Rear half of the gearbox in a dancing figure, 100,000 a year. Datum: crankshaft axis (x 0, z 0); y runs rearward from the split plane. In mm:

- Crankshaft: steel, 2 across, 120 rpm, about 52 N here. A crank turns from y 9.9.
- Its gear: 11.7 across, y 6.3 to 8.5, with a rear dish 7.4 across and 1.2 deep.
- Fixed axle: 1.5 across at x 7.5, z 1.2, ending at y 9.75; its gear is 7.2 across.
- Motor: 12 deep, 10 high, x -11.4 to 3.6, axis at y 0, z 6.3; front boss 4 across; rear tabs at y ±4.
- Front half: 1.7 x 6 screws through 1.6 ears at x ±13.3, z -2.3; holes 1.3 across, 1.7 deep at (0, -7.7) and (-9.3, -0.5).
- Torso: tapered sockets, 2 across at y 9.8, at x ±8.3, z 8.6, the one at x -8.3 drawn out by 0.6 in x; ceiling at z 11.9.
- Legs: hip barrels 6.6 across at x ±8, z -7.3.

The steel crankshaft needs a bearing here, and acetal is one without a bush. So the whole half is moulded in it, and everything is drawn along y in a two-plate mould.

The journal is bored 2.1 mm and is 2.25 long, more than twice the 1.05 wall. It gets that length by reaching into the gear's dish. At 52 N the pressure is 52 / (2 x 2.25) = 11.6 MPa, and only while somebody pushes.

The axle's seat is blind, so the axle can't creep out. It is 1.54 mm wide and leaves 0.25 behind the axle's end.

Below, the wall follows the gear at 7.2 mm radius and passes the hip barrels by 0.3 mm. Two 1 mm ribs cradle the motor, and a wall seats its boss without play, because that sets the worm's mesh. Windows free the motor's upper flat and its tabs.

Two 1.2 mm pegs place the front half. Two 2 mm pegs, 2.2 long, wedge in the torso's tapered sockets and leave no rattle.

The model, in CadQuery:

```python
"""Gearbox rear. Here the crankshaft's axis lies at x 0, z 36.3, and the split plane at y -1.3."""

import math
import cadquery as cq


def tan(degrees):
    return math.tan(math.radians(degrees))


FINE_DRAFT = 0.6
SHUT_OFF = 3  # edges of windows, where the mould's halves shut on each other
LEAD_IN = 0.3
SIDES = (1, -1)
SMALL_PILOT = 1.35
BOSS_D = 4
RIB_T = 1
WORM_MODULE = 0.3
SPUR_MODULE = 0.4
WHEEL_TEETH, PINION_TEETH, OUTPUT_TEETH = 22, 10, 28
WORM_D = 3.6
MOTOR_D = 12
MOTOR_FLATS = 10
MOTOR_L = 15
MOTOR_BOSS_D = 4
MOTOR_TAB_Y = 4
MOTOR_X, MOTOR_Y, MOTOR_Z, MOTOR_PLAY = 3.6, -1.3, 42.6, 0.05
CRANK_Z = 36.3
SHAFT_D = 2
SHAFT_PLAY = 0.1
AXLE_D = 1.5
AXLE_SLIP = 0.04
AXLE_FLOOR = 0.3
WHEEL_Z = MOTOR_Z - (WORM_D + WORM_MODULE * WHEEL_TEETH) / 2
WHEEL_X = math.sqrt((SPUR_MODULE * (PINION_TEETH + OUTPUT_TEETH) / 2) ** 2 - (WHEEL_Z - CRANK_Z) ** 2)
SMALL_LEAD_IN = 0.2
BOX_Y, BOX_WALL, BOX_LEFT, BOX_RIGHT, BOX_BOTTOM, BOX_TOP = 8.45, 1.05, -12.5, 12.4, 36.4, 47.6
GEAR_ROOM_R, WHEEL_ROOM_R, AXLE_BOSS_H, JOURNAL_L, CRADLE_RIBS = 6.15, 3.85, 0.55, 2.25, (-9.7, -7.2)
BOX_FLOOR_R, BOX_CORNER_R, MOTOR_WINDOW_W = 0.5, 0.7, 8  # inside corners round the floor and between the walls; outside they are one wall more
BOX_SCREWS = [(side * 13.3, 34) for side in SIDES]
EAR_BOSS_L = 5.5
BOX_DOWELS, DOWEL_D, DOWEL_L, DOWEL_LUG_D = [(0, 28.6), (-9.3, 35.8)], 1.2, 1.5, 3.2
BOX_PEGS = [(side * 8.3, 44.9) for side in SIDES]
BOX_PEG_D = 2
BOX_PEG_L = 2.2


def pins(places, d, y0, y1, draft=0):
    """Round pins along y at the places (x, z): d across at y0, narrowing by the draft on the way to y1."""
    length, way = abs(y1 - y0), cq.Vector(0, y1 - y0, 0)
    feet = [cq.Vector(x, y0, z) for x, z in places]
    if draft:
        solids = [cq.Solid.makeCone(d / 2, d / 2 - length * tan(draft), length, foot, way) for foot in feet]
    else:
        solids = [cq.Solid.makeCylinder(d / 2, length, foot, way) for foot in feet]
    return cq.Workplane().newObject(solids)


def mouths(places, d, y, size=LEAD_IN):
    """Lead-in cones for holes of diameter d that open at y and run to the rear."""
    return pins(places, d + 2 * size, y, y + 1.5 * size, 45)


def pegs(places, d, y0, y1):
    """Pins with a lead-in at their tips."""
    return (
        cq.Workplane("XZ", origin=(0, y0, 0))
        .pushPoints(places)
        .circle(d / 2)
        .extrude(y0 - y1)
        .faces(">Y" if y1 > y0 else "<Y")
        .edges()
        .chamfer(LEAD_IN)
    )


def block(x0, x1, z0, z1, y0, y1, draft=FINE_DRAFT, radius=0):
    """A rib or pocket along y: the rectangle given at y0, narrowing by the draft on the way to y1."""
    outlines = []
    for y, less in ((y0, 0), (y1, abs(y1 - y0) * tan(draft))):
        outline = cq.Sketch().rect(abs(x1 - x0) - 2 * less, abs(z1 - z0) - 2 * less)
        if radius:
            outline = outline.vertices().fillet(radius - less)
        outlines.append(outline.moved(cq.Location((0, 0, y0 - y))))
    return (
        cq.Workplane("XZ", origin=((x0 + x1) / 2, y0, (z0 + z1) / 2))
        .placeSketch(*outlines)
        .loft(ruled=True)
    )


def gearbox_body(inset=0):
    """The outline of the gearbox half round motor and gears, solid."""
    face, wall = BOX_Y - inset, BOX_WALL - inset
    box, gear_room, wheel_room = [
        room.faces(">Y").edges().fillet(BOX_FLOOR_R + wall)
        for room in (
            block(BOX_LEFT + inset, BOX_RIGHT - inset, BOX_BOTTOM + inset, BOX_TOP - inset, MOTOR_Y, face, radius=BOX_CORNER_R + wall),
            pins([(0, CRANK_Z)], 2 * (GEAR_ROOM_R + wall), MOTOR_Y, face, FINE_DRAFT),
            pins([(WHEEL_X, WHEEL_Z)], 2 * (WHEEL_ROOM_R + wall), MOTOR_Y, face, FINE_DRAFT),
        )
    ]
    return box.union(gear_room).union(wheel_room)


def motor_bed():
    """The room for the motor's can and boss, with windows for its upper flat and its tabs. The halves close on the boss without play, which sets the worm's mesh."""
    motor_rear, lean = MOTOR_X - MOTOR_L - MOTOR_PLAY, MOTOR_WINDOW_W / 2 * tan(SHUT_OFF)
    can = cq.Workplane("YZ", origin=(motor_rear, MOTOR_Y, MOTOR_Z))
    flats = can.rect(2 * MOTOR_D, MOTOR_FLATS + 2 * MOTOR_PLAY).extrude(MOTOR_L + 2 * MOTOR_PLAY)
    boss = cq.Workplane("YZ", origin=(MOTOR_X, MOTOR_Y, MOTOR_Z)).circle(MOTOR_BOSS_D / 2).extrude(2, both=True)
    return (
        cq.Workplane("YZ", origin=(motor_rear, MOTOR_Y, MOTOR_Z))
        .circle(MOTOR_D / 2 + MOTOR_PLAY)
        .extrude(MOTOR_L + 2 * MOTOR_PLAY)
        .intersect(flats)
        .union(boss)
        .union(block(motor_rear - lean, MOTOR_X + MOTOR_PLAY + lean, BOX_TOP - BOX_WALL - 0.4, BOX_TOP + 1, MOTOR_Y, MOTOR_Y + MOTOR_WINDOW_W / 2, SHUT_OFF))
        .union(block(BOX_LEFT - 1, motor_rear + 0.4, MOTOR_Z - 2.3, MOTOR_Z + 2.3, MOTOR_Y, MOTOR_Y + MOTOR_TAB_Y + 1, SHUT_OFF))
    )


def make_gearbox_rear():
    """The axle's seat is blind, so the axle is shut in."""
    floor, axle = BOX_Y - BOX_WALL, [(WHEEL_X, WHEEL_Z)]
    half = gearbox_body()
    for x, z in BOX_SCREWS:
        side = math.copysign(1, x)
        ear = (
            cq.Workplane("ZX", origin=(x - side, MOTOR_Y, z + 1))
            .slot2D(2 * math.sqrt(2) + BOSS_D - 0.2, BOSS_D - 0.2, -45 * side)
            .extrude(EAR_BOSS_L, taper=FINE_DRAFT)
        )
        half = half.union(ear)
    half = half.union(pins(BOX_DOWELS, DOWEL_LUG_D, MOTOR_Y, MOTOR_Y + DOWEL_L + 1.2, FINE_DRAFT))
    half = half.cut(gearbox_body(BOX_WALL))

    # the motor's cradle: two ribs, and a wall that seats its boss
    for x in CRADLE_RIBS:
        half = half.union(block(x - RIB_T / 2, x + RIB_T / 2, BOX_BOTTOM + 0.5, BOX_TOP - 0.5, MOTOR_Y, floor, -FINE_DRAFT))
    half = half.union(block(MOTOR_X - 0.9, MOTOR_X + 1, MOTOR_Z - 0.4, BOX_TOP - 0.5, MOTOR_Y, floor, -FINE_DRAFT))
    half = half.cut(motor_bed())
    half = half.union(pegs(BOX_PEGS, BOX_PEG_D, BOX_Y, BOX_Y + BOX_PEG_L))

    # the crankshaft's journal
    journal, mouth = [(0, CRANK_Z)], BOX_Y - JOURNAL_L
    half = (
        half.union(pins(journal, SHAFT_D + 2.2, floor, mouth, FINE_DRAFT))
        .cut(pins(journal, SHAFT_D + SHAFT_PLAY, mouth, BOX_Y))
        .cut(mouths(journal, SHAFT_D + SHAFT_PLAY, mouth, SMALL_LEAD_IN))
    )

    return (
        half.union(pins(axle, AXLE_D + 2.2, BOX_Y, BOX_Y + AXLE_BOSS_H, FINE_DRAFT))
        .cut(pins(axle, AXLE_D + AXLE_SLIP, floor, BOX_Y + AXLE_BOSS_H - AXLE_FLOOR))
        .cut(mouths(axle, AXLE_D + AXLE_SLIP, floor, SMALL_LEAD_IN))
        .cut(pins(BOX_SCREWS, SMALL_PILOT, MOTOR_Y, MOTOR_Y + EAR_BOSS_L))
        .cut(mouths(BOX_SCREWS, SMALL_PILOT, MOTOR_Y))
        .union(pegs(BOX_DOWELS, DOWEL_D, MOTOR_Y, MOTOR_Y - DOWEL_L))
    )


result = make_gearbox_rear()
```
